- Motor of a water-jumping microrobot: a strip between two lugs that must shorten when warm air brings it to about 80 °C.
- Datum: midpoint between the lugs. Rivet holes of 0.35 lie at ±6.05 mm when the robot is set, on lugs 1.0 wide.
- It runs through a window 1.3 wide and must not touch the sides.
- Cold pull when set: at least 19 mN, to keep the body closed, and clearly below the 30 mN at which it releases.
- Hot pull: well over 30 mN, but at most 74 mN, or the feet break the water.
- The pull must die away before the holes come within 9 mm of each other.
- Work in one stroke: at least 0.04 mJ.
- It is stretched again by hand, cold, after each jump.
- 5 a year.

A straight strip would pull far too hard and stretch too little, so this one is a serpentine of 12 waves between two 0.8 mm pads. It is laser cut from 0.08 mm sheet.

- The track is 0.08 mm wide. The pull is stress × 0.08 × 0.08² / 4 / 0.506, which gives 21.5 mN at 85 MPa cold and 57 mN at 225 MPa hot. That is the stress at about 80 °C; it rises by 6 MPa with each further degree, so the strip must stay below about 91 °C, where the pull reaches 74 mN.
- It is cut with its holes 10.1 mm apart and stretched by 2 mm when the robot is set. The work is about ½ × 57 × 2 = 57 µJ.
- It is 1.1 mm wide as cut and 1.09 mm stretched, so it clears the window by 0.1 mm each side.

These stresses belong to shape memory nickel-titanium. The listed material, stainless spring steel 301, gives the shape and proves the fit but does not shorten when warmed. A strip that is to work must be cut from the alloy, and not to the outline that the program builds: that one is already stretched, with its holes 12.1 mm apart, and would not pull when set. Its outline for cutting is `actuator_outline(FREE_PITCH, 0)`, with the holes 10.1 mm apart.

The part in CadQuery (millimetres):

```python
"""Actuator. As it lies cocked, stretched. It is cut and riveted on with its eyes SPAN - CONTRACTION apart, and so pulls over all of CONTRACTION."""

from math import copysign, cos, radians, sin
import cadquery as cq

GLASS = 0.025
ADHESIVE = 0.0125  # acrylic sheet, tacked to the glass and cut with it, so that the fold gaps stay free of glue
FILM = 0.023
FOLD_R = 0.1  # middle of the film at a locked fold
TILT = 21  # each half above level, cocked
BEAM_ROOT = 2.6
BEAM_LENGTH = 3.4
BEAM_BEND = 14  # under the pull of the cold actuator; the beams are made flat
CROSS_BAR = 0.5
POST_LENGTH = 1.2  # sets the actuator's height over the hinge film, which keeps the body cocked
POST_FOLD = 71
RIVET_Y = 0.7  # along the lug
STRIP = 0.08
TRACK = 0.08  # sets the pull
STRIP_WIDTH = 1.1  # as cut
WAVES = 12
FREE_PITCH = 0.75  # as cut
CONTRACTION = 2  # from cocked to the length as cut: the pull dies away as the feet roll onto their toes
LEAN = 5  # of the straights, stretched
PAD = 0.8
RIVET_HOLE = 0.35
PLATE = GLASS + ADHESIVE
PLATE_Z = FILM / 2
SKIN = PLATE_Z + PLATE
BEAM_R = BEAM_LENGTH / radians(BEAM_BEND)
LUG_FOLD = 180 + TILT - BEAM_BEND - POST_FOLD  # the lug lies level


def pos(x, y, z=0):
    return cq.Location((x, y, z))


def tilted(angle):
    return cq.Location((0, 0, 0), (1, 0, 0), angle)


def past(edge, angle, radius=FOLD_R):
    """Where the laminate goes on after a fold about the X of `edge`; a positive angle folds up."""
    rise = copysign(radius, angle)
    return edge * pos(0, 0, rise) * tilted(angle) * pos(0, 0, -rise)


BEAM_EDGE = pos(0, BEAM_ROOT)
BAR_AT = past(BEAM_EDGE, -BEAM_BEND, BEAM_R)
POST_EDGE = BAR_AT * pos(0, CROSS_BAR)
POST_AT = past(POST_EDGE, -POST_FOLD)
LUG_EDGE = POST_AT * pos(0, POST_LENGTH)
LUG_AT = past(LUG_EDGE, -LUG_FOLD)
EYE = (tilted(TILT) * LUG_AT * pos(0, RIVET_Y, SKIN + STRIP / 2)).toTuple()[0]  # the actuator's end, from the hinge
SPAN = 2 * EYE[1]
PITCH = FREE_PITCH + CONTRACTION / WAVES
NECK = (SPAN - PAD - WAVES * PITCH) / 2
STRAIGHT = STRIP_WIDTH - TRACK - FREE_PITCH / 2


def turn_radius(pitch, lean):
    return (pitch / 2 - STRAIGHT * sin(radians(lean))) / 2 / cos(radians(lean))


def serpentine_outline(pitch, lean):
    """The serpentine between its two necks: FREE_PITCH and no lean as it is cut, PITCH and LEAN as it is stretched."""
    waves = WAVES * pitch
    c, s = cos(radians(lean)), sin(radians(lean))
    radius = turn_radius(pitch, lean)

    # one edge of the track, as the start, middle and end of each arc
    arcs = []
    for k in range(2 * WAVES):
        side = (-1) ** k
        x = side * (STRAIGHT / 2 * c - radius * s)
        y = (k + 0.5) * pitch / 2 - waves / 2
        r = radius + side * TRACK / 2
        arcs.append(((x + side * r * s, y - r * c), (x + side * r, y), (x + side * r * s, y + r * c)))

    # round end
    h = TRACK / 2
    top = waves / 2
    arcs.append(((h * s, top - h * c), (h * c, top + h * s), (-h * s, top + h * c)))

    # the other edge is the same, half a turn round
    arcs += [tuple((-x, -y) for x, y in arc) for arc in arcs]

    outline = cq.Workplane("XY").moveTo(*arcs[-1][2])
    for start, middle, end in arcs:
        outline = outline.lineTo(*start).threePointArc(middle, end)
    return outline.close()


waves = WAVES * PITCH
eyes = [(0, -SPAN / 2), (0, SPAN / 2)]

strip = serpentine_outline(PITCH, LEAN).extrude(STRIP)
necks = (
    cq.Workplane("XY")
    .pushPoints([(0, -(waves + NECK) / 2), (0, (waves + NECK) / 2)])
    .rect(TRACK, NECK)
    .extrude(STRIP)
)
pads = (
    cq.Workplane("XY")
    .pushPoints(eyes)
    .rect(PAD, PAD)
    .extrude(STRIP)
    .cut(cq.Workplane("XY").pushPoints(eyes).circle(RIVET_HOLE / 2).extrude(STRIP))
)

result = strip.union(necks).union(pads)
```
